When its coil is fed, a 63 A contactor's magnet draws an armature 8 mm onto this fixed half and must hold it quietly against 82 N of springs, then let go when the supply ends. From the middle of the plane where they meet, the armature's legs are 22 mm thick, the middle one 20 mm wide and the outer ones lying 22 to 32 mm out; the coil's bobbin, with a bore of 22.4 x 20.4 mm at its narrowest, stands 20 mm behind that plane; a moulded pocket, 22.4 x 64.4 mm at its mouth, holds the back on a pad 30 mm behind it; and a copper ring of 1.5 mm square section goes round part of each outer pole, its inner limb 24.8 mm from the middle. The coil has 1,850 turns on 240 V, 50 Hz, and 1,000 cores are needed a year.

Alternating flux would drive eddy currents through solid steel, so the core is a 22 mm stack of M400-50A laminations. It is an E, 64 mm long and 30 mm high. The middle leg, 20 x 22 = 440 mm², carries 240 / (4.44 x 50 x 1850 x 0.00044) = 1.33 T. That flux divides, so 10 mm is enough for each outer leg and for the back.

At 1.33 T the mean pull is about 300 N before the coil's resistance takes its share, but it falls to nothing twice a cycle without shading. Each outer pole face therefore has a slot 2 mm deep for its copper ring. The slot widens from 1.6 mm at the mouth to 1.9 mm at the floor, so that copper staked into it can't lift out.

The outer pole faces are ground flat, because gaps there weaken the hold. The middle face is 0.2 mm lower. That lasting gap keeps leftover magnetism from holding the armature once the coil is off.

Loose laminations would hum and shift under the grinding wheel. They are therefore cut from strip coated on both faces with bonding varnish, and baked together under pressure into one 22 mm block before the pole faces are ground. Rivet heads or weld beads would foul the pocket, which leaves only 0.2 mm a side.

CAD program (FreeCAD, mm):

```python
"""Fixed core."""

import FreeCAD as App
import Part
from FreeCAD import Vector

CORE_L, CORE_STACK, CORE_LEG, CORE_WINDOW = 64, 22, 20, 12
CORE_Z = 5
CORE_BACK = 10
POLE_FACE = 35
RING_Y = 24.8
RING_W = 1.5
RING_SLOT = 2
BOBBIN_Z = CORE_Z + CORE_BACK
SIDES = (1, -1)


def e_stack(leg, back):
    """E laminations, bonded into one block by their baked varnish, with the back toward -z. The outer pole faces, on z = 0, are ground flat within 0.01, so that against an armature as flat the gap there is 0.02 at most."""
    stack = Part.makeBox(CORE_STACK, CORE_L, leg + back, Vector(-CORE_STACK / 2, -CORE_L / 2, -leg - back))
    windows = [
        Part.makeBox(CORE_STACK, CORE_WINDOW, leg, Vector(-CORE_STACK / 2, y, -leg))
        for y in (CORE_LEG / 2, -CORE_LEG / 2 - CORE_WINDOW)
    ]
    return stack.cut(windows)


def ring_slot():
    """The dovetail in an outer pole face, standing on its floor."""
    x = -CORE_STACK / 2
    floor, mouth = RING_W / 2 + 0.2, RING_W / 2 + 0.05
    profile = Part.makePolygon([
        Vector(x, RING_Y - floor, 0),
        Vector(x, RING_Y + floor, 0),
        Vector(x, RING_Y + mouth, RING_SLOT),
        Vector(x, RING_Y - mouth, RING_SLOT),
        Vector(x, RING_Y - floor, 0),
    ])
    return Part.Face(profile).extrude(Vector(CORE_STACK, 0, 0))


def make_fixed_core():
    core = e_stack(POLE_FACE - BOBBIN_Z, CORE_BACK)
    core = core.cut([ring_slot().translated(Vector(0, (side - 1) * RING_Y, -RING_SLOT)) for side in SIDES])
    gap = Part.makeBox(CORE_STACK, CORE_LEG, 0.2, Vector(-CORE_STACK / 2, -CORE_LEG / 2, -0.2))
    return core.cut(gap)  # air gap against remanence


result = make_fixed_core()
Part.show(result)
```
